Part: the cross member for the heavily built places of a loading dock's bed, 36 a year. All sizes are from the bed's middle and from the floor.

Fork tracks 60 mm wide rest on it at ±290 and ±870, and chain beams 70 wide beside them; their undersides are at 140 mm. Beside each lane shaft two of these members lie parallel. Bearing bridges 70 wide and 20 thick span between their facing sides at ±215, ±715 and ±1,220, with tops at 114 mm. At four of the six places the rails' legs stand with their inner faces at ±1,290. At the shafts, floor cleats hold the member at ±620; beside the middle shafts these are its only supports.

At the shafts each track brings up to 8 kN. The other two places lie behind the chain beams and behind the loaded forks' way; there each track brings less than 0.5 kN, mostly its own weight. The bay is dry but dusty.

The outermost bearing bridge reaches 1,220 + 35 = 1,255 mm from the middle, and the legs begin at 1,290. One length of 2,580 mm serves all six places: it carries every bridge and meets the legs where there are any.

I use hollow section 50 x 100 x 6 mm in S355, on edge. With its top at 140 mm, its side runs from 40 to 140, so a bridge between 94 and 114 lands wholly on the flat of the wall.

The worst bending is beside the middle shaft, where the outer track stands 250 mm beyond the cleat: 8,000 x 250 / 37,000 = 54 MPa. The two members away from the shafts span 2,580 mm from leg to leg without cleats, but under 0.5 kN from each track they see only (1,000 x 1,290 - 500 x 870 - 500 x 290) / 37,000 = 19 MPa.

It is a plain saw cut at both ends with no holes, since everything that meets it is welded on in place. Paint follows.

The model, in FreeCAD:

```python
"""Long cross member.

It runs along z from its left end, 1290 from the bed's middle; y is up, and y = 0 is 90 above the floor.
"""

import FreeCAD as App
import Part
from FreeCAD import Vector

RAIL_W = 100
RAIL_X = 1340
RAIL_IN = RAIL_X - RAIL_W / 2

# a sawn length of stock section
w, h, wall, r = 50, 100, 6, 9
length = 2 * RAIL_IN


def rounded_bar(w, h, r):
    """A solid bar centred on the z axis, with its four long edges rounded."""
    bar = Part.makeBox(w, h, length, Vector(-w / 2, -h / 2, 0))
    long_edges = [e for e in bar.Edges if abs(e.CenterOfMass.z - length / 2) < 0.001]
    return bar.makeFillet(r, long_edges)


outside = rounded_bar(w, h, r)
inside = rounded_bar(w - 2 * wall, h - 2 * wall, r - wall)

result = outside.cut(inside)
Part.show(result)
```
